This piece carries a servo motor on its machine and holds the front bearing. Stations run rearward from the flange face.

- Machine: FF215, spigot 180 j6 and 4 high, four M12 on a 215 circle at 45°, tightened to 40 kN from behind with 24 mm washers.
- Bearing: 80 outside, stations 16 to 34, free to slide; an 80 x 2.5 circlip at 9 takes 190 N of spring load.
- Stator: a cross 192 over flats, arms 133 wide, begins at 46. A round register of 184, up to 184.125 as its punching die wears, stands 3 forward of that.
- Four M8 screws at (86, 56) and its quarter turns reach forward to station 24. An 11 mm pin round the first reaches station 40.
- Coil ends fill radius 56 to 87.5, from the stator to station 15.

The bearing brings 2.3 kN sideways. Splash water, about 110 °C. Stay within 100 of the axis at the sides. 5000 a year. Our lathe holds ±0.014 on the spigot.

At 5000 a year a shape with ribs, a hub and an open coil room suits die casting in A380, with spigot, bearing seat and stator register turned afterwards.

The bearing seat is a straight through bore of 80.02, so the ring can slide, with a groove for the circlip. Its hub stands inside the coil ends, which costs no length. Eight ribs, 4 thick, tie it to the wall.

The body follows the stator's cross and is scalloped 25 wide behind each M12 hole, so the washer fits. The ears are solid round the holes and spot-faced to 10.5. The washer bears on about 244 mm², 165 MPa at 40 kN.

The register recess is 184.04 and 3.5 deep, so the stack seats on its outer face and not on the bottom. This leaves the wall only about 2.3 thick at the scallops. A new die's sheets have 0.04 of play in the recess; a worn die's are up to 0.085 too large, or 0.108 where the recess is at the low end of JS7, 184.017, and the thin wall must give. The coil room breaks the recess into eight short arcs, at the middles of the flats and at the scallops, so the wall bends there and does not stretch evenly. Whether it stays under the yield of A380, near 160 MPa, is open: before the die may wear that far, press sheets of 184.125 into a recess of 184.017 and look for cracks and lasting bends at the scallops. M8 threads are 25 deep, for 22 of screw; at the first, the pin's seat takes 7 of that. The spigot's ±0.014 falls 0.003 outside j6 at the low end.

CAD program (CadQuery, mm):

```python
"""Front shield."""

from math import acos, cos, pi, radians, sin, tan
import cadquery as cq

HALF = 96  # axis to each flat
ARM = 66.5  # half the width of a flat, between the bolt channels
ARM_R = 8
FRONT_LEN = 46
SHEET_T = 0.5
DRAFT, CORE_DRAFT, RIB_DRAFT = 1, 1.5, 3
WALL, RIB_T, RIBS, CAST_R, ROOM_R = 5, 4, 8, 1.5, 2.5
FRONT_ROOM = (60, 14.5)
STOCK = 0.6  # on faces that are machined
LEAD_IN = 0.5
FLANGE_T, FLANGE_CLIP, FLANGE_PARTING = 11, 23, 6
SPIGOT_D, SPIGOT_H = 180, 4
BOLT_CIRCLE, BOLT_HOLE, BOLT_CORE = 215, 14, 13.4
BOLT_ROOM, RIDGE_R = 25, 4  # the body is scalloped round each bolt, for a washer ISO 7089 M12
BOLT_SEAT = 10.5  # the thickness under the washer, spot-faced; 40 kN press the seat with 165 MPa, of 290 allowed
BOLT_BOSS_D, BOLT_WEB, FLANGE_RIM = 22, 8, 3  # the ears keep their full thickness here, and are cored beside it
INDEX_AT, INDEX_D, INDEX_DEPTH = (39, -88), 4, 3.5
DISH_D, DISH_FLOOR, DISH_R = 169, 2.5, 4
HUB_FACE_D, HUB_FACE = 99, 1
FRONT_HUB_D, FRONT_HUB_END, FRONT_RIB_H = 93, 37, 7
REGISTER_D, REGISTER_PLAY, END_SHEETS = 184, 0.04, 6
REGISTER_H = SHEET_T * END_SHEETS
REGISTER_DEPTH = REGISTER_H + 0.5
TIE_AT, TIE_BOSS_R = (86, 56), 8.5
TIE_D = 8
TIE_TAP_DEPTH, TIE_DRILL_DEPTH = 25, 29
PIN_D = 11
PIN_SEAT = 7
FRONT_BEARING = (40, 80, 18, 52, 68, 12)  # 6208, floating
FRONT_SEAT_D = FRONT_BEARING[1] + 0.02
FRONT_BEARING_AT = 16
BORE_CLIP_AT = 9
BORE_GROOVE_D = 83.5
BORE_GROOVE_W = 2.65
REAR_HUB_D = 73
TAP_DRILL = {3: 2.5, 4: 3.3, 5: 4.2, 8: 6.8, 12: 10.2}
DRILL_POINT = 140


def slope(angle):
    return tan(radians(angle))


def polar(radius, angle):
    return radius * cos(radians(angle)), radius * sin(radians(angle))


def ring_of(diameter, count, start=0):
    return [polar(diameter / 2, start + 360 * k / count) for k in range(count)]


def pinwheel(*corners):
    """The points of one quadrant, repeated at every quarter turn."""
    return [(x * c - y * s, x * s + y * c, *rest) for c, s in ((1, 0), (0, 1), (-1, 0), (0, -1)) for x, y, *rest in corners]


def level(z):
    return cq.Workplane("XY", origin=(0, 0, z))


def outline(corners, workplane, inset=0):
    """A polygon; the third number of a corner is its radius. An inset moves the sides of an anticlockwise one inwards."""
    path = []
    for before, (x, y, *radius), after in zip(corners[-1:] + corners[:-1], corners, corners[1:] + corners[:1]):
        corner = cq.Vector(x, y, 0)
        back = (cq.Vector(before[0], before[1], 0) - corner).normalized()
        ahead = (cq.Vector(after[0], after[1], 0) - corner).normalized()
        inward = (back + ahead).normalized()
        s, c = inward.cross(ahead).Length, inward.dot(ahead)
        turn = 1 if ahead.cross(back).z > 0 else -1
        corner = corner + inward * (turn * inset / s)
        r = radius[0] - turn * inset if radius else 0
        path.append((r, corner + back * (r * c / s), corner + inward * (r / s - r), corner + ahead * (r * c / s)))
    at = path[0][3]
    wire = workplane.moveTo(at.x, at.y)
    for r, start, middle, end in path[1:] + path[:1]:
        if (start - at).Length > 1e-6:
            wire = wire.lineTo(start.x, start.y)
        if r:
            wire = wire.threePointArc((middle.x, middle.y), (end.x, end.y))
        at = end
    return wire.close()


def revolved(corners):
    """An outline of (radius, z) corners, revolved about z."""
    return outline(corners, cq.Workplane("XZ")).revolve(360, (0, 0, 0), (0, 1, 0))


def placed(solid, places, z):
    return level(z).pushPoints(places).eachpoint(lambda place: solid.moved(place), True)


def discs(diameter, places, z):
    return level(z).pushPoints(places).circle(diameter / 2)


def drafted(corners, z, height, angle):
    """An extrusion along z that narrows by a draft angle away from its outline."""
    foot = outline(corners, level(z)).val()
    end = outline(corners, level(z + height), abs(height) * slope(angle)).val()
    return cq.Workplane(obj=cq.Solid.makeLoft([foot, end], True))


def drafted_discs(diameter, places, z, height, angle):
    r = diameter / 2
    cone = cq.Solid.makeCone(r, r - abs(height) * slope(angle), abs(height), cq.Vector(0, 0, 0), cq.Vector(0, 0, height))
    return placed(cone, places, z)


def drafted_bars(inner, outer, width, count, start, z, height, angle):
    """Radial bars, spread evenly round the axis."""
    w = width / 2
    bar = drafted([(inner, -w), (outer, -w), (outer, w), (inner, w)], z, height, angle)
    turns = [cq.Location((0, 0, 0), (0, 0, 1), start + 360 * k / count) for k in range(count)]
    return bar.newObject([bar.val().moved(turn) for turn in turns])


def blind_hole(diameter, depth, drill, drill_depth):
    """A tapped or reamed hole that goes down from z = 0, and ends in the point of its drill."""
    point = drill / 2 / slope(DRILL_POINT / 2)
    step = [(drill / 2, -depth), (drill / 2, -drill_depth)] if drill < diameter else []
    return revolved([(0, 0), (diameter / 2, 0), (diameter / 2, -depth), *step, (0, -drill_depth - point)])


def seat(diameter, mouth, floor, lead_in=LEAD_IN):
    """A bore from its mouth to its floor, with a lead-in."""
    r, lead = diameter / 2, lead_in if floor > mouth else -lead_in
    return revolved([(0, mouth), (r + lead_in, mouth), (r, mouth + lead), (r, floor), (0, floor)])


def front_body():
    """The outside of the front shield, with a scallop behind each mounting hole."""
    bolt, scallop_r = BOLTS[0][0], BOLT_ROOM / 2
    # the corner of a scallop is where the tangents at its two ridges meet
    turn = acos((bolt - ARM + RIDGE_R) / (scallop_r + RIDGE_R))
    ridge = bolt + (scallop_r + RIDGE_R) * sin(turn) - RIDGE_R * tan(turn / 2)
    scallop = bolt - scallop_r / cos(turn + pi / 4) * cos(pi / 4)
    return pinwheel(
        (HALF, ARM, ARM_R), (ridge, ARM, RIDGE_R), (scallop, scallop, scallop_r), (ARM, ridge, RIDGE_R), (ARM, HALF, ARM_R),
    )


def coil_room(side, hollow):
    """The inside of a shield, which runs round the bosses of the tie screws."""
    flat = HALF - WALL
    x, y = (v - TIE_BOSS_R for v in TIE_AT)
    return pinwheel((flat, y, ROOM_R), (x, y, TIE_BOSS_R), (x, side, ROOM_R), (side, side, hollow), (side, flat, ROOM_R))


def ribs(z, start):
    """Radial ribs from the bearing hub into the wall."""
    inner, outer = REAR_HUB_D / 2 - 2, (HALF - 2) / cos(radians(start))
    return drafted_bars(inner, outer, RIB_T, RIBS, start, z, FRONT_RIB_H, RIB_DRAFT)


CENTRE = [(0, 0)]
BOLTS = ring_of(BOLT_CIRCLE, 4, 45)
TIE_SCREWS = pinwheel(TIE_AT)


def bolt_bosses(z, height):
    """Each merges with the flange's rim, and a web ties it to the body."""
    outer = BOLT_CIRCLE / 2
    webs = drafted_bars(outer - BOLT_ROOM / 2 - 1, outer, BOLT_WEB, 4, 45, z, height, CORE_DRAFT)
    return drafted_discs(BOLT_BOSS_D, BOLTS, z, height, CORE_DRAFT).add(webs)


def front_shield_casting():
    end, nose, hub = FRONT_LEN + STOCK, -SPIGOT_H - STOCK, HUB_FACE - STOCK
    spigot, core_r = SPIGOT_D / 2 + STOCK, FRONT_SEAT_D / 2 - STOCK
    # flange plate and body
    plate = pinwheel((HALF, HALF - FLANGE_CLIP, CAST_R), (HALF - FLANGE_CLIP, HALF, CAST_R))
    flat = HALF - FLANGE_RIM
    edge = HALF - FLANGE_CLIP - FLANGE_RIM * slope(22.5)
    casting = (
        drafted(plate, FLANGE_PARTING, FLANGE_T - FLANGE_PARTING, DRAFT)
        .cut(drafted(pinwheel((flat, edge, CAST_R), (edge, flat, CAST_R)), FLANGE_T, FLANGE_PARTING - FLANGE_T, RIB_DRAFT))
        .union(bolt_bosses(FLANGE_PARTING, FLANGE_T - FLANGE_PARTING))
        .union(drafted(plate, FLANGE_PARTING, -(FLANGE_PARTING + STOCK), DRAFT))
        .union(drafted(front_body(), FLANGE_PARTING, end - FLANGE_PARTING, DRAFT))
        .union(revolved([(0, 0), (spigot + 2, 0), (spigot + 2, -STOCK), (spigot, -STOCK, 0.6), (spigot - 0.2, nose), (0, nose)]))
    )
    # room for the coil ends, bearing hub and ribs
    casting = (
        casting.cut(drafted(coil_room(*FRONT_ROOM), end, FLANGE_PARTING - end, DRAFT))
        .union(drafted_discs(FRONT_HUB_D, CENTRE, FLANGE_PARTING, FRONT_HUB_END + STOCK - FLANGE_PARTING, CORE_DRAFT))
        .union(ribs(FLANGE_PARTING, 180 / RIBS))
    )
    casting = (
        casting.faces("|Z")
        .filter(lambda floor: (floor.Center() - cq.Vector(0, 0, FLANGE_PARTING)).Length < HALF)
        .filter(lambda floor: abs(floor.Center().z - FLANGE_PARTING) < 0.01)
        .edges()
        .fillet(CAST_R)
    )
    # dish, hub face and cored bore
    casting = casting.cut(revolved([
        (0, nose), (DISH_D / 2, nose), (DISH_D / 2 - 1, DISH_FLOOR, DISH_R), (HUB_FACE_D / 2 + 0.5, DISH_FLOOR, 1), (HUB_FACE_D / 2, hub),
        (core_r, hub), (core_r - 0.4, FLANGE_PARTING), (core_r + 0.4, FRONT_HUB_END + STOCK), (0, FRONT_HUB_END + STOCK),
    ]))
    # cored: the mounting holes from both sides, the index hole, and the bosses of the tie screws
    for face in (-STOCK, FLANGE_T):
        casting = casting.cut(drafted_discs(BOLT_CORE, BOLTS, face, FLANGE_PARTING - face, RIB_DRAFT))
    return (
        casting.cut(drafted_discs(INDEX_D, [INDEX_AT], -STOCK, INDEX_DEPTH + STOCK, RIB_DRAFT))
        .cut(drafted_discs(TAP_DRILL[TIE_D], TIE_SCREWS, end, FLANGE_PARTING - end, DRAFT))
    )


r, beyond = SPIGOT_D / 2, 2 * HALF
shield = front_shield_casting()
# flange face and spigot
shield = shield.cut(revolved([
    (0, -SPIGOT_H - 1), (beyond, -SPIGOT_H - 1), (beyond, 0), (r, 0), (r, LEAD_IN - SPIGOT_H), (r - LEAD_IN, -SPIGOT_H), (0, -SPIGOT_H),
]))
# both hub faces, the bearing seat and its circlip groove
shield = shield.cut(discs(HUB_FACE_D + 4, CENTRE, HUB_FACE).extrude(-1))
shield = shield.cut(discs(FRONT_HUB_D, CENTRE, FRONT_HUB_END).extrude(1))
for mouth in (HUB_FACE, FRONT_HUB_END):
    shield = shield.cut(seat(FRONT_SEAT_D, mouth, FRONT_BEARING_AT))
shield = shield.cut(discs(BORE_GROOVE_D, CENTRE, BORE_CLIP_AT).extrude(BORE_GROOVE_W))
# stack face, register, pin seat and tapped holes
shield = shield.cut(level(FRONT_LEN).rect(2 * beyond, 2 * beyond).extrude(2))
shield = shield.cut(seat(REGISTER_D + REGISTER_PLAY, FRONT_LEN, FRONT_LEN - REGISTER_DEPTH))
shield = shield.cut(placed(seat(PIN_D, 0, -PIN_SEAT).val(), [TIE_AT], FRONT_LEN))
tie_hole = blind_hole(TIE_D, TIE_TAP_DEPTH, TAP_DRILL[TIE_D], TIE_DRILL_DEPTH)
shield = shield.cut(placed(tie_hole.val(), TIE_SCREWS, FRONT_LEN))
# mounting holes for M12, and the seats of their washers
shield = shield.cut(discs(BOLT_HOLE, BOLTS, 0).extrude(FLANGE_T))
shield = shield.cut(discs(BOLT_ROOM, BOLTS, BOLT_SEAT).extrude(FLANGE_T))

result = shield
```
